- Supports the folded upper link of a robot arm on its lower link, so that the elbow motor can rest.
- Datum: shoulder axis, x along the lower link, z up from the link's middle, mm.
- The lower link is two bars, 24 apart inside and 44 outside, with their tops at z = 11. Both have a 3.4 hole across them at x = 245, z = 0.
- On top it holds a rubber pad 8 × 20 × 3, the 8 along the link. The pad's underside is centred at x = 262.2, z = 47.2 and falls toward the elbow at 20°.
- The pad is pressed square to its face with about 40 N.
- The elbow servo begins at x = 293.
- 20 a year; light weight counts, as the arm lifts it.

A sloping seat, a foot across two bars and a lug between them would take several set-ups to mill. As a nylon print it is one light piece without tooling, sintered in PA12 and dyed black.

The strut is about 11 × 22 mm, just larger than the pad, and its top is cut at 20°. It stands on a 3 mm flange, 44 mm wide, that covers both bars.

The flange reaches back to x = 240 for a reason. The load leans toward the shoulder, and its line meets the bar tops at about x = 249. That is inside the flange, so the rest is pressed down and doesn't tip. The screws only keep it in place.

They enter a lug 10 mm long that fills the 24 mm between the bars, through a 2.3 mm hole in which tapping screws cut their own thread. The strut's foot sees only about 1 MPa in bending.

The model, in FreeCAD:

```python
"""Elbow rest."""

import FreeCAD as App
import Part
from FreeCAD import Vector

PILOT_HOLE = 2.3  # for tapping screws 2.9
LOWER_LENGTH = 310
ELBOW_OFFSET = 50
ELBOW_RANGE = (20, 150)
LARGE_SERVO = (33.5, 58.5, 44, 13.75, (12, 38), 16)
FORK_T = 4
REST_PAD, REST_W, REST_SEAT = (8, 20, 3), 22, 12
REST_SCREW = 245
REST_FLANGE = 3
BAR_H = 22
BAR_T = 10
BAR_Y = LARGE_SERVO[2] / 2 - BAR_T
SPACER_T = 10
ELBOW_FORK = 42
ELBOW_FORK_W = 32


def link_frame(point, angle):
    return App.Placement(Vector(*point), App.Rotation(Vector(0, 1, 0), -angle))


ELBOW_PARKED = link_frame((LOWER_LENGTH, 0, ELBOW_OFFSET), -ELBOW_RANGE[0])  # on the lower link
ELBOW_SEAT = ELBOW_PARKED * App.Placement(
    Vector(-ELBOW_FORK - FORK_T / 2, 0, -ELBOW_FORK_W / 2 - REST_PAD[2]), App.Rotation()
)

back, front = (ELBOW_SEAT.multVec(Vector(side * REST_SEAT / 2, 0, 0)) for side in (-1, 1))
start = REST_SCREW - SPACER_T / 2

# a strut on a flange that lies across both bars, with a lug between them
y = -REST_W / 2
profile = Part.makePolygon([
    Vector(back.x, y, BAR_H / 2),
    Vector(front.x, y, BAR_H / 2),
    Vector(front.x, y, front.z),
    Vector(back.x, y, back.z),
    Vector(back.x, y, BAR_H / 2),
])
strut = Part.Face(profile).extrude(Vector(0, REST_W, 0))

flange = Part.makeBox(
    front.x + 2 - start, 2 * (BAR_Y + BAR_T), REST_FLANGE, Vector(start, -BAR_Y - BAR_T, BAR_H / 2)
)
flange = flange.makeFillet(2, [e for e in flange.Edges if e.BoundBox.ZLength > REST_FLANGE / 2])

lug_h = (BAR_H + SPACER_T) / 2
lug = Part.makeBox(SPACER_T, 2 * BAR_Y, lug_h, Vector(start, -BAR_Y, BAR_H / 2 - lug_h))

bore = Part.makeCylinder(PILOT_HOLE / 2, 2 * BAR_Y, Vector(REST_SCREW, -BAR_Y, 0), Vector(0, 1, 0))

result = flange.multiFuse([strut, lug]).cut(bore).removeSplitter()
Part.show(result)
```
